Please design the driving pinion of an 8:1 helical step behind a 370 W, 1,400 rpm motor. Depths are from the end face of the shaft that carries it; minus is away from the shaft.

- Shaft: hardened steel, 17 mm outside, with an 8 mm bore about 20 mm deep. Its bearing begins at +3 mm, and the pinion overhangs it.
- Gear: 96 teeth, normal module 0.7, 19.09 degrees right hand, profile shift -0.65, between -1 and -15 mm.
- Centres: 40 mm.
- Torque: 2.5 Nm in either direction, eight hours a day, which puts 560 N on the teeth at 4.44 mm radius.
- Room: a 16 mm pocket, 19 mm deep, beyond the shaft's end.
- It runs in oil that is never changed. Yearly need: 4,000.

The ratio leaves 12 teeth on a pinion only 11 mm across, next to a 17 mm journal. Cut in one piece with that journal, the teeth would leave the hob no way out. So the pinion is separate, with an 8.02 mm shank. The tooth roots are at 8.05 mm, and the hob clears it.

**Grip.** The shank reaches 17 mm into the shaft, 0.02 mm tight. That gives about 200 N/mm² of pressure. With a friction of 0.1 over 16 mm it holds 0.1 x 200 x π x 8 x 16 x 4 = 32 Nm, against 2.5 Nm.

**Teeth.** Twelve unshifted teeth would be undercut. The shift of +0.65 thickens their roots and matches the gear. It also sharpens the tips, so they are shortened by 0.15 module and stay about 0.3 mm wide. The teeth are 15 mm long and cover the whole gear, yet end 3 mm from the bearing, for a short overhang. Even so, the rated load tilts the pinion by about 0.016 mm along its teeth, as shank, shaft and bearings give. On straight flanks the load would crowd onto their shank end, so both flanks of every tooth fall away by 0.016 mm toward the shank. The hob cuts them in two passes of equal depth and slightly different lead; fed deeper toward the shank instead, it would cut into it.

**Material.** 20MnCr5, turned, hobbed and case-hardened, with a ground shank, since such small flanks are highly pressed.

The part in CadQuery (millimetres):

```python
"""Pinion. The end face of its shaft lies at z = 43, and z grows into the shaft."""

import cadquery as cq
from math import acos, cos, degrees, pi, radians, sin, tan

EDGE = 0.4
M6 = 0.02
OFFSET = 40
MODULE = 0.7
COUNT = 12
HELIX = -degrees(acos(MODULE * (COUNT + 96) / 2 / OFFSET))
SHIFT = 0.65
BACKLASH = 0.02
Z0, Z1 = 28, 43
ADDENDUM = 0.85  # the pinion's tips are shortened, to stay 0.4 module wide
LEAD_CORRECTION = 0.016  # each flank falls away toward the shank by as much as the rated load tilts it
STEPS = 30  # the teeth are lofted in this many steps along their length
SHANK_D = 8
SHANK_START = 42
SHANK_END = 60


def polar(radius, angle):
    return radius * cos(radians(angle)), radius * sin(radians(angle))


def toothed():
    """Helical involute teeth of 20 degrees; half way along them one tooth points along x."""
    r = MODULE * COUNT / 2 / cos(radians(HELIX))
    pressure = acos(1 / (1 + (tan(radians(20)) / cos(radians(HELIX))) ** 2) ** 0.5)
    base, root = r * cos(pressure), r + MODULE * (SHIFT - 1.25)
    tip = round(2 * (r + MODULE * (ADDENDUM + SHIFT)), 1) / 2
    helix_lead = 2 * pi * r / tan(radians(HELIX))
    twist = 360 * (Z1 - Z0) / helix_lead
    at_base = (pi / 2 + 2 * SHIFT * tan(radians(20))) / COUNT - BACKLASH / 2 / r + tan(pressure) - pressure
    radii = [root + (tip - root) * k / 5 for k in range(6)]
    flank = [(q, degrees(at_base - tan(a) + a)) for q in radii for a in [acos(min(base / q, 1))]]
    sections = []
    for step in range(STEPS + 1):
        along = step / STEPS
        turn, fall = twist * (along - 0.5), degrees(LEAD_CORRECTION * along / base)
        flanks = [
            [polar(q, 360 * k / COUNT + turn - side * (a - fall)) for q, a in flank[::side]]
            for k in range(COUNT)
            for side in (1, -1)
        ]
        profile = cq.Workplane("XY", origin=(0, 0, Z0 + (Z1 - Z0) * along))
        for points, following in zip(flanks, flanks[1:] + flanks[:1]):
            profile = profile.spline(points).lineTo(*following[0])
        sections.append(profile.close().val())
    return cq.Workplane("XY").add(cq.Solid.makeLoft(sections))


shank = (
    cq.Workplane("XY", origin=(0, 0, SHANK_START))
    .circle((SHANK_D + M6) / 2)
    .extrude(SHANK_END - SHANK_START)
    .faces(">Z")
    .chamfer(EDGE)
)

result = toothed().union(shank)
```
